Bearing between a steel pin and a wrapped steel eye in a door closer arm.

- Datum: the pin's axis. The pin is 7.8 mm thick, with a 0.5 mm radius at its shoulder.
- The eye is 10 mm in bore and 11 mm wide, bent from 2 mm strip. It is open on one side. There the strip leaves the circle 49° either side of the leg direction and closes in to two legs 3 mm apart, parallel from 7.4 mm out.
- Two bushes serve each eye, one from each end. The pin's shoulders are 15.1 mm apart, and the pivot must stay free between them.
- 400 N at worst, both toward the open side and away from it.
- Swings to and fro for 500,000 door cycles, quietly, indoors.
- Four per arm, so 800,000 a year.

A plain round sleeve would leave the pin unbacked at the eye's open side. This sleeve is pear-shaped: a nose, 2.45 mm thick from the bore, fills the throat and rests on its converging sides. It also stops the bush turning in the eye.

Black acetal runs quietly on steel and moulds cheaply at this number. The pressure is about 400 / (7.8 × 10.6) = 5 MPa. The sleeve is 1 mm thick and 0.1 mm oversize, to press into the eye. The bore is moulded at 8.1 mm and closes to about 8, which leaves 0.2 mm on the pin.

Each sleeve is 5.3 mm long, so two leave a 0.4 mm gap in the middle and both flanges seat. The flanges are 13 mm across and 1.9 mm thick. The stack is then 14.8 mm, with 0.3 mm of end play. The bore's mouth is countersunk to clear the pin's shoulder radius, and the sleeve's tip has a 0.3 mm lead.

The part in CadQuery (millimetres):

```python
"""Bush. The sleeve is pear-shaped: its nose fills the clip's throat, backs the pin under a push and keys the bush."""

from math import acos, asin, atan2, cos, hypot, sin
import cadquery as cq

ROOT_R = 0.5
BUSH_BORE, BUSH_TIGHT, BUSH_L, BUSH_LEAD = 8.1, 0.1, 5.3, 0.3  # the eye closes the bore to 8
FLANGE_D, FLANGE_T = 13, 1.9
CLIP_T, CLIP_R, EYE_D = 2, 2, 10
TUBE_WALL = 1.5
FLAT_T = 2 * TUBE_WALL
GRIP = FLAT_T + 2 * CLIP_T
EYE_MID, BEND_MID, LEG_MID = (EYE_D + CLIP_T) / 2, CLIP_R + CLIP_T / 2, (GRIP - CLIP_T) / 2
THROAT = acos((LEG_MID + BEND_MID) / hypot(EYE_MID + BEND_MID, CLIP_T)) - atan2(CLIP_T, EYE_MID + BEND_MID)

# the clip's inner face: eye, straight throat, bend
HALF_STRAP = (CLIP_T - BUSH_TIGHT) / 2
EYE_R, BEND_R = EYE_MID - HALF_STRAP, BEND_MID + HALF_STRAP
BEND_X = (EYE_MID + BEND_MID) * sin(THROAT) + CLIP_T * cos(THROAT)
BEND_Y = LEG_MID + BEND_MID


def bend_point(angle):
    return BEND_X - BEND_R * sin(angle), BEND_Y - BEND_R * cos(angle)


# the nose ends flush with the flange's rim
NOSE_R = FLANGE_D / 2
BEND_DIST = hypot(BEND_X, BEND_Y)
NOSE_ANGLE = atan2(BEND_Y, BEND_X) - acos((NOSE_R**2 + BEND_DIST**2 - BEND_R**2) / (2 * NOSE_R * BEND_DIST))
NOSE_TURN = asin((BEND_X - NOSE_R * cos(NOSE_ANGLE)) / BEND_R)

eye_x, eye_y = EYE_R * sin(THROAT), EYE_R * cos(THROAT)
throat_x, throat_y = bend_point(THROAT)
mid_x, mid_y = bend_point((THROAT + NOSE_TURN) / 2)
nose_x, nose_y = NOSE_R * cos(NOSE_ANGLE), NOSE_R * sin(NOSE_ANGLE)

sleeve = (
    cq.Workplane("XY")
    .moveTo(eye_x, eye_y)
    .lineTo(throat_x, throat_y)
    .threePointArc((mid_x, mid_y), (nose_x, nose_y))
    .threePointArc((NOSE_R, 0), (nose_x, -nose_y))
    .threePointArc((mid_x, -mid_y), (throat_x, -throat_y))
    .lineTo(eye_x, -eye_y)
    .threePointArc((-EYE_R, 0), (eye_x, eye_y))
    .close()
    .extrude(-BUSH_L)
    .faces("<Z")
    .edges()
    .chamfer(BUSH_LEAD)
)
flange = cq.Workplane("XY").circle(FLANGE_D / 2).extrude(FLANGE_T)

bush = (
    sleeve.union(flange)
    .faces(">Z")
    .workplane(origin=(0, 0, FLANGE_T))
    .cskHole(BUSH_BORE, BUSH_BORE + 2 * ROOT_R, 90)
)

result = bush
```
